This is the body of a small servo motor: it holds the stator, carries its heat away and joins the two ends. From its front face, on the motor's axis, a steel stator core 62.08 to 62.165 mm across lies from 18 to 68 mm, with a 60 mm insulator 9 mm long in front of it. The end pieces seat on faces 83 mm apart, each with a 61.97 mm spigot 4.8 mm long and an O-ring. Their M3 screws reach 6.5 mm in, at (±18, ±30.5) in front and at (25.2, 23.7), repeated every quarter turn, behind. Four M5 mounting screws at (±26.5, ±26.5), with 8.5 mm heads, are fitted and tightened from behind the front piece. The core must stay centred and fast under 4.74 N m and 80 K of warming; 6,000 are needed a year, within 80 mm square.

The core must stay held when warm, so I bore to 62 mm H6 and shrink the housing on, 0.061 to 0.165 mm tight. At the tight end the average hoop stress is 0.165 / 62 x 69,000 = 184 MPa. That is over the 170 MPa of 6063-T6, so the extrusion is 6061-T6, at 240 MPa. At the tight end it still yields at the corner scallops. The hoop force is nearly even all round, so their 1.98 mm wall, against an effective mean of 4.5 mm, would see about 184 x 4.5 / 1.98 = 418 MPa with a rigid core. Yielding starts there at 0.165 x 240 / 418 = 0.095 mm of tightness. The other 0.07 mm stretches each of the four thin walls by 0.07 x 3.14 / 4 = 0.055 mm, about 1% over 5 mm, where the alloy bears 8%. Warming by 80 K takes 62 x 80 x 0.0000116 = 0.058 mm of the 0.095 mm, so such a core is still 0.037 mm tight. The loosest core keeps only 0.061 - 0.058 = 0.003 mm, so the joint is also wetted with retaining compound. The 4.74 N m asks 4,740 / (3.14 x 62 x 50 x 31) = 0.016 MPa of shear from it, and it bears over 5 MPa when warm.

The 70 mm square profile has a 59.5 mm hole, which leaves 1.25 mm a side to bore out. A 61 mm land, 4 mm long, stops the core at 18 mm and still passes the 60 mm insulator. Leads at both mouths let the O-rings in.

Four corner scallops, 13 mm deep each way and 40.7 mm long, give the M5 heads and their key room. Their 4.5 mm radius leaves 1.98 mm of wall to the bore, the thinnest place round the core. The M3 holes are blind, with 7.5 mm of thread for 6.5 mm of screw. Two V grooves run along the left side and two along the right.

CAD program (build123d, mm):

```python
"""Housing."""

import math
from build123d import *

SQUARE, CORNER_R = 70, 6
FLANGE_T = 9
HOUSING_L = 83
SEAM = 0.3
PITCH = {2.5: 0.45, 3: 0.5, 4: 0.7}
GROOVE = [(35, 15), (32.2, 12.4), (35, 7.6)]  # outer lip, root and inner lip of each side groove
SCALLOP_FROM, SCALLOP_R, SCALLOP_L = 22, 4.5, 40.7  # room for the heads of ISO 4762 M5 mounting screws, and for their key
EXTRUDED_BORE, STATOR_BORE = 59.5, 62
LAND_BORE, LAND_L, LAND_RAMP = 61, 4, 3  # the stack stops on this land
BORE_LEAD = (0.5, 1.2)  # lets the O-rings in
FLANGE_SCREW = (18, 30.5)  # mirrored about both axes
BELL_SCREW = (25.2, 23.7)  # repeated every quarter turn
FRAME_THREAD = (3, 7.5, 9.5)  # size, thread depth, drill depth
STACK_AT = 27


def pinwheel(x, y):
    return [(x, y), (-y, x), (-x, -y), (y, -x)]


def mirrored(x, y):
    return [(x, y), (-x, y), (-x, -y), (x, -y)]


def lean(depth, angle):
    return depth * math.tan(math.radians(angle))


def outline(points, plane=Plane.XZ):
    """A closed outline; on the usual plane it is a half section (radius, z) to revolve about Z."""
    with BuildSketch(plane) as sketch:
        Polygon(*points, align=None)
    return sketch.sketch


def tapped_hole(d, thread, drilled):
    """The room of a blind tapped hole that runs from the origin toward -Z."""
    core = (d - PITCH[d]) / 2
    with BuildPart() as hole:
        revolve(outline([(0, 0), (d / 2, 0), (d / 2, -thread), (core, -thread), (core, -drilled), (0, -drilled - lean(core, 20))]), Axis.Z)
    return hole.part


def housing_section():
    """The extruded profile."""
    with BuildSketch() as section:
        RectangleRounded(SQUARE, SQUARE, CORNER_R)
        for sx, sy in mirrored(1, 1):
            Polygon(*[(sx * x, sy * y) for x, y in GROOVE][:: sx * sy], align=None, mode=Mode.SUBTRACT)
        for (_, height), radius in zip(GROOVE, (0.4, 0.6, 1.5)):
            fillet([v for v in section.vertices() if math.isclose(abs(v.Y), height)], radius)
        Circle(EXTRUDED_BORE / 2, mode=Mode.SUBTRACT)
    return section.sketch


LAND_END = STACK_AT - FLANGE_T
HOUSING_BORE = [
    (STATOR_BORE / 2 + BORE_LEAD[0], 0), (STATOR_BORE / 2, BORE_LEAD[1]), (STATOR_BORE / 2, LAND_END - LAND_L - LAND_RAMP),
    (LAND_BORE / 2, LAND_END - LAND_L), (LAND_BORE / 2, LAND_END),
    (STATOR_BORE / 2, LAND_END), (STATOR_BORE / 2, HOUSING_L - BORE_LEAD[1]), (STATOR_BORE / 2 + BORE_LEAD[0], HOUSING_L)]

with BuildPart() as housing:
    with BuildSketch():
        RectangleRounded(SQUARE, SQUARE, CORNER_R)
    extrude(amount=HOUSING_L)
    chamfer(housing.edges().filter_by(Plane.XY), SEAM)
    extrude(housing_section(), HOUSING_L, mode=Mode.INTERSECT)
    revolve(outline([(0, 0), *HOUSING_BORE, (0, HOUSING_L)]), Axis.Z, mode=Mode.SUBTRACT)
    with BuildSketch():
        with Locations(*mirrored(SCALLOP_FROM + 15, SCALLOP_FROM + 15)):
            RectangleRounded(30, 30, SCALLOP_R)
    extrude(amount=SCALLOP_L, mode=Mode.SUBTRACT)
    with Locations(*mirrored(*FLANGE_SCREW)):
        add(tapped_hole(*FRAME_THREAD), rotation=(180, 0, 0), mode=Mode.SUBTRACT)
    with Locations(*[(x, y, HOUSING_L) for x, y in pinwheel(*BELL_SCREW)]):
        add(tapped_hole(*FRAME_THREAD), mode=Mode.SUBTRACT)

result = housing.part
```
